In a vane actuator, a fixed post parts the two air sides. You design its right half, which also carries the rubber seal; a separate cheek covers the seal from x = -1.1 leftward. The origin is the chamber's centre, and the post stands toward -y.

- Chamber: 27 mm across, 21.5 mm high, 2 mm corners. The vane's hub is 11 mm across.
- Seal: a loop 1.6 mm thick in x, 8.5 mm radially and 22 mm high, centred at radius 9.5 mm. Its opening is 3.7 x 17.2 mm, and it should sit tight. It needs a 2.2 mm channel.
- Support: a 4 mm steel pin at (7, -6.5), parallel to z, and the chamber's wall. Against a push to the left, the separate cheek backs this half at x = -1.1; it hangs by a wing on its own pin at (-6.65, -6.86). Buffers 7 mm across fill the pin from z = 3 to 10 and from -3 to -10, and must move freely.
- Air enters through a 1.3 mm hole at (4.9, -12.6, 8.9) and must reach the vane past this part.

Pressure is 10 bar from either side. We need 1,500 a year at low cost.

Milling a post with a curved arm 1,500 times a year is slow, so I mould it in acetal, which is stiff and isn't harmed by grease. It parts at mid height, with 0.6 degrees of draft both ways.

The cheek is 3 mm thick and 21 mm high. It keeps 0.35 mm from the hub and 0.25 mm from floor and ceiling, and leans on the wall with only 0.05 mm of play. Its outer corners are chamfered 1.1 mm to clear the chamber's radii. A scallop leaves 0.25 mm round the buffers.

A core of 4 x 17.5 mm fills the loop's opening and stretches it slightly. It spans the 2.2 mm channel, so the seal is pushed on from the left.

A curved wing, 3 mm thick and 6 mm high, ends in an eye on the pin, between the buffers. Air passes above and below it. At 10 bar the post is pushed with 8 x 21.5 mm x 1 MPa = 172 N. Air from the left presses the wing against its pin. The push acts 3 mm further out than the pin, so the post also leans on the wall, with 172 x 3 / 6.4 = 80 N. The pin then bears 184 N, on a line that passes 0.65 mm from the middle of the wing's root. With bending that is 184 / 18 + 184 x 0.65 / 9 = 23.5 MPa, well under acetal's yield of some 65 MPa. Air from the right presses the seal against the separate cheek, and this half adds only the push on its core, 4 x 17.5 mm x 1 MPa = 70 N, which that cheek backs.

The model, in build123d:

```python
"""Stator."""

import math
from build123d import *

LOWER_H = 13.5
STROKE = 183  # degrees that the vane turns; here it only places the other cheek's pin
LEAD = 0.3
DRILL_POINT = 140
CHAMBER_D, FLOOR_Z, CEILING_Z = 27, 0.5, 8.5  # floor and ceiling, each above the foot of its half of the housing; the lower half is LOWER_H high
CHAMBER_H = LOWER_H - FLOOR_Z + CEILING_Z
VANE_HUB_D = 11
BLADE_T = 6
STATOR_PIN = (4, 32)
STATOR_PIN_PLAY = 0.1
STOP_X = 7  # where a buffer meets the blade
BUFFER_D = 7
WING_T, WING_H, EYE_D = 3, 6, 6.2  # air passes on both sides of each wing and its eye
CHEEK_T, CHEEK_CORNER, POST_GROOVE_W = 3, 1.1, 2.2
POST_GAP, POST_PLAY = 0.25, 0.05  # to hub, floor, ceiling and buffers; to the wall, which each cheek leans on
LOOP_SEAT = 2
DRAFT = 0.6
STOPS = [Pos(STOP_X, -(BLADE_T + BUFFER_D) / 2), Rot(0, 0, STROKE) * Pos(STOP_X, (BLADE_T + BUFFER_D) / 2)]
DOWN = (Align.CENTER, Align.CENTER, Align.MAX)
STATOR_PINS = [(stop.position.X, stop.position.Y) for stop in STOPS]


def at(points, z, facing=Location()):
    return Locations(*[Pos(x, y, z) * facing for x, y in points])


def countersink(mouth):
    Cone(0, mouth / 2, mouth / 2, align=DOWN, mode=Mode.SUBTRACT)


def drilled(d, depth, point=True):
    Cylinder(d / 2, depth, align=DOWN, mode=Mode.SUBTRACT)
    if point:
        with Locations((0, 0, -depth)):
            Cone(0, d / 2, d / 2 / math.tan(math.radians(DRILL_POINT / 2)), align=DOWN, mode=Mode.SUBTRACT)


POST_INNER, POST_OUTER, POST_HALF = VANE_HUB_D / 2 + POST_GAP, CHAMBER_D / 2 - POST_PLAY, CHAMBER_H / 2 - POST_GAP
LOOP_INNER, LOOP_OUTER, LOOP_H = VANE_HUB_D / 2 + LOOP_SEAT, CHAMBER_D / 2 - LOOP_SEAT, CHAMBER_H - 2 * LOOP_SEAT
LOOP_R = (LOOP_INNER + LOOP_OUTER) / 2


def winged_cheek(pin):
    """The upper half of one side of the post, with the wing and the eye that hang it on its stator pin."""
    side, wing_r, eye_angle = math.copysign(1, pin[0]), math.hypot(*pin), math.degrees(math.atan2(pin[1], pin[0]))
    root_angle = side * math.degrees(math.asin((POST_GROOVE_W + CHEEK_T) / 2 / wing_r)) - 90
    with BuildPart() as cheek:
        with BuildSketch():
            with Locations((side * (POST_GROOVE_W + CHEEK_T) / 2, -POST_INNER)):
                Rectangle(CHEEK_T, POST_OUTER, align=(Align.CENTER, Align.MAX))
            Circle(POST_OUTER, mode=Mode.INTERSECT)
            with Locations(pin):
                Circle(BUFFER_D / 2 + POST_GAP, mode=Mode.SUBTRACT)
        extrude(amount=POST_HALF, taper=DRAFT)
        chamfer(cheek.edges().group_by(Axis.Z)[-1].sort_by(Axis.Y)[0], CHEEK_CORNER)
        with BuildSketch(Plane.XZ.rotated((0, 0, min(eye_angle, root_angle)))):
            with Locations((wing_r, 0)):
                Trapezoid(WING_T, WING_H / 2, 90 - DRAFT, align=(Align.CENTER, Align.MIN))
        revolve(axis=Axis.Z, revolution_arc=abs(eye_angle - root_angle))
        with BuildSketch():
            with Locations(pin):
                Circle(EYE_D / 2)
        extrude(amount=WING_H / 2, taper=DRAFT)
        with at([pin], WING_H / 2):
            drilled(STATOR_PIN[0] + STATOR_PIN_PLAY, WING_H / 2, point=False)
            countersink(STATOR_PIN[0] + 2 * LEAD)
    return cheek.part


# The post that divides the chamber: its right cheek, and the core that the seal is pushed onto from the left
cheek = winged_cheek(STATOR_PINS[0])
with BuildPart() as stator:
    with BuildSketch():
        with Locations((-POST_GROOVE_W / 2, -LOOP_R)):
            Rectangle(POST_GROOVE_W + CHEEK_T / 2, LOOP_OUTER - LOOP_INNER, align=(Align.MIN, Align.CENTER))
    extrude(amount=LOOP_H / 2, taper=DRAFT)
    chamfer(stator.faces().sort_by(Axis.X)[0].edges().sort_by(Axis.Z)[1:], LEAD)
    add(cheek)
    mirror(about=Plane.XY)

result = stator.part
```
